The bed of our robot floor track comes in welded sections 2 m long. Design the part on each beam end that joins one section to the next on site.

Measure from the beam's lower inner corner. The beam is a steel tube, 120 mm wide, 200 high, wall 8. Facing beam ends stand 40 mm apart; two of these parts and a packing of about 2 mm, picked on site, share that gap. Machined bars on top of the beams, the rail seats, reach over the gap and butt end to end at its middle, which sets the joint's length, so nothing may rise above the beam's top. The floor is 60 mm below the beam, 54 where it is high. A deck edge lies 6 mm inside.

Each joint carries 13 kN downward as the carriage passes, and up to 17 kN of pull along the beam in an end crash. The sections must go back into line after dismantling. We need 2,000 a year.

The tube is closed, so the bolts have to sit outside it. I weld a plate over its end and let it stand out on two sides: 55 mm beyond the outer face and 48 mm below, which still leaves 12 mm to a level floor.

Two M16 bolts go 30 mm outside the tube, at heights of 30 and 110. A third sits 22 mm under it, near the inner edge, so the bolts do not all pull on one side. At only 50 kN of preload each, friction of 0.15 holds 22 kN against the 13 kN load, and 150 kN of clamping covers the 17 kN pull. A 12 mm dowel between the outer pair brings the sections back into line. Its holes are drilled small, and each facing pair is reamed to 12 together once the sections are first aligned, because welding shifts the plates.

S235 welds easily. The outline is cut from 20 mm plate and one face is milled, which leaves 19 mm: two of them and the 2 mm packing fill the gap. The top edge ends level with the beam, so the machined bars pass over it.

The part in FreeCAD (millimetres):

```python
"""Joint flange."""

import FreeCAD as App
import Part
from FreeCAD import Vector

CLEAR = {3: 3.4, 4: 4.5, 5: 5.5, 6: 6.6, 8: 9, 10: 11, 12: 13.5, 16: 17.5, 20: 22}  # ISO 273 medium
THIN = 2
BEAM_W = 120
BEAM_H = 200
FLANGE_T = 20
EAR_H = 136
JOINT_W, JOINT_ROW, FLANGE_DROP = 175, 150, 48  # the lip takes a bolt under the beam
JOINT_HOLES = [(JOINT_ROW, 30), (JOINT_ROW, 110), (30, -22)]
JOINT_DOWEL, JOINT_DOWEL_D = (JOINT_ROW, 70), 12
SHIM_T = THIN  # sections butt on their seats' milled ends; a shim, picked to the measured gap, packs the faced flanges
JOINT_T = FLANGE_T - SHIM_T / 2
FLANGE_HEAD = [(BEAM_W + 10, EAR_H), (BEAM_W + 10, BEAM_H), (0, BEAM_H)]
FLANGE_OUTLINE = [(0, -FLANGE_DROP), (JOINT_W, -FLANGE_DROP), (JOINT_W, EAR_H), *FLANGE_HEAD]


thickness = JOINT_T
dowel_hole = JOINT_DOWEL_D

corners = [Vector(x, -thickness / 2, z) for x, z in FLANGE_OUTLINE]
part = Part.Face(Part.makePolygon([*corners, corners[0]])).extrude(Vector(0, thickness, 0))
for points, d in ((JOINT_HOLES, CLEAR[16]), ([JOINT_DOWEL], dowel_hole)):
    for x, z in points:
        part = part.cut(Part.makeCylinder(d / 2, thickness + 2, Vector(x, -thickness / 2 - 1, z), Vector(0, 1, 0)))

result = part
Part.show(result)
```
